A short vibrating track stands on two packs of leaf springs, and this part is the still end that they push against. Heights are from its underside, x runs along the track.

The packs, 36 mm wide, bear on planes that start at x = −78.2 and x = 44.2 and lean toward +x by 10 and 28 degrees from upright. Each is clamped over 14.5 mm, centred 12.4 and 15.4 mm up, by two M5 screws 18 mm apart, and pushes with about 190 N at 100 Hz. A magnet stands 25 mm up, held from below by M4 screws at x = 24, 9 mm either side of the middle; its air gap must be adjustable. Side plates 38 mm apart take M6 screws at x = −58 and 39, 6 mm up. A foot plate below takes M4 at x = −68, 0 and 35. The part should be heavy. Sixty a year.

Weight is useful here, since the still side takes the recoil, so it is a solid steel bar: 38 x 25 mm, about 0.9 kg. Aluminium would give a third of that.

The two leaning ends are the spring seats. They are sawn at 10 and 28 degrees and then faced, because a pack clamped on a rough seat would work loose at 100 Hz. Each seat has two M5 threads, 11 mm deep and square to its own face.

The magnet's screws pass through 5 mm holes, which let M4 screws shift half a millimetre either way to set the gap. Their heads sit in counterbores 7 mm deep, so the foot plate lies flat. The M6 threads for the side plates are 11 mm deep from each side and don't meet in the 38 mm width. Zinc plating leaves the joint faces hard, where paint would creep under the screws.

The part in FreeCAD (millimetres):

```python
"""Linear base."""

import math
import FreeCAD as App
import Part
from FreeCAD import Vector

TRACK_LEANS = (10, 28)
BASE_W = 38
BUFFER_H = 15
BUFFER_POCKET = (18, 7)  # diameter and depth of pockets for rubber feet, in the plate under the drive; the constants in _Z count from that plate's top
FOOT_PLATE_Z = BUFFER_H - BUFFER_POCKET[1]
FOOT_PLATE_T = 3
FOOT_PLATE_SCREWS = (-68, 0, 35)
LINEAR_BASE_Z, LINEAR_BASE_H = FOOT_PLATE_Z + FOOT_PLATE_T, 25
SEATS, SEAT_Z = (-71, 66), 52
SMALL_LEAF_HOLES = (58, 18)
TRACK_MAGNET_X = 24
TRACK_MAGNET_Y = 9
SIDE_SCREWS = (-58, 39)
SIDE_SCREW_Z = 17
PITCH = {3: 0.5, 4: 0.7, 5: 0.8, 6: 1, 8: 1.25, 10: 1.5, 12: 1.75, 16: 2}
CLEAR = {3: 3.4, 4: 4.5, 5: 5.5, 6: 6.6, 8: 9, 10: 11, 12: 13, 16: 17.5}
DRILL_POINT, TAP_RUN_OUT = 118, 3  # degrees, pitches
UP = Vector(0, 0, 1)
LEFT = Vector(-1, 0, 0)
RIGHT = Vector(1, 0, 0)
SIDES = (-1, 1)


def tapped(at, along, m, depth):
    core = (m - PITCH[m]) / 2
    run_out = TAP_RUN_OUT * PITCH[m]
    thread = Part.makeCylinder(m / 2, depth, at, along)
    drilled = Part.makeCylinder(core, run_out, at + along * depth, along)
    point = Part.makeCone(core, 0, core / math.tan(math.radians(DRILL_POINT / 2)), at + along * (depth + run_out), along)
    return thread.multiFuse([drilled, point])


def counterbored(at, along, d, depth, counterbore):
    head = Part.makeCylinder(counterbore[0] / 2, counterbore[1], at, along)
    return head.fuse(Part.makeCylinder(d / 2, depth, at, along))


def small_seat_bores(end, z):
    bores = []
    for x, lean, inward in zip(SEATS, TRACK_LEANS, (RIGHT, LEFT)):
        turn = App.Rotation(Vector(0, 1, 0), lean)
        for s in SIDES:
            hole = Vector(0, s * SMALL_LEAF_HOLES[1] / 2, end * SMALL_LEAF_HOLES[0] / 2)
            at = Vector(x, 0, SEAT_Z - z) + turn.multVec(hole)
            bores.append(tapped(at, turn.multVec(inward), 5, 11))
    return bores


LINEAR_BASE_SEAT_BORES = small_seat_bores(-1, LINEAR_BASE_Z)
LINEAR_BASE_BORES = ([counterbored(Vector(TRACK_MAGNET_X, s * TRACK_MAGNET_Y, 0), UP, CLEAR[4] + 0.5, LINEAR_BASE_H, (9, 7)) for s in SIDES]
                     + [tapped(Vector(x, 0, 0), UP, 4, 9) for x in FOOT_PLATE_SCREWS])
LINEAR_BASE_SIDE_BORES = [tapped(Vector(x, s * BASE_W / 2, SIDE_SCREW_Z - LINEAR_BASE_Z), Vector(0, -s, 0), 6, 11) for x in SIDE_SCREWS for s in SIDES]


def seat_x(k, z):
    return SEATS[k] + (z - SEAT_Z) * math.tan(math.radians(TRACK_LEANS[k]))


z = LINEAR_BASE_Z
width = BASE_W
height = LINEAR_BASE_H
bores = LINEAR_BASE_SEAT_BORES + LINEAR_BASE_BORES + LINEAR_BASE_SIDE_BORES

corners = [(seat_x(0, z), 0), (seat_x(1, z), 0), (seat_x(1, z + height), height), (seat_x(0, z + height), height)]
points = [Vector(px, width / 2, pz) for px, pz in corners]
block = Part.Face(Part.makePolygon(points + points[:1])).extrude(Vector(0, -width, 0))

result = block.cut(bores).removeSplitter()
Part.show(result)
```
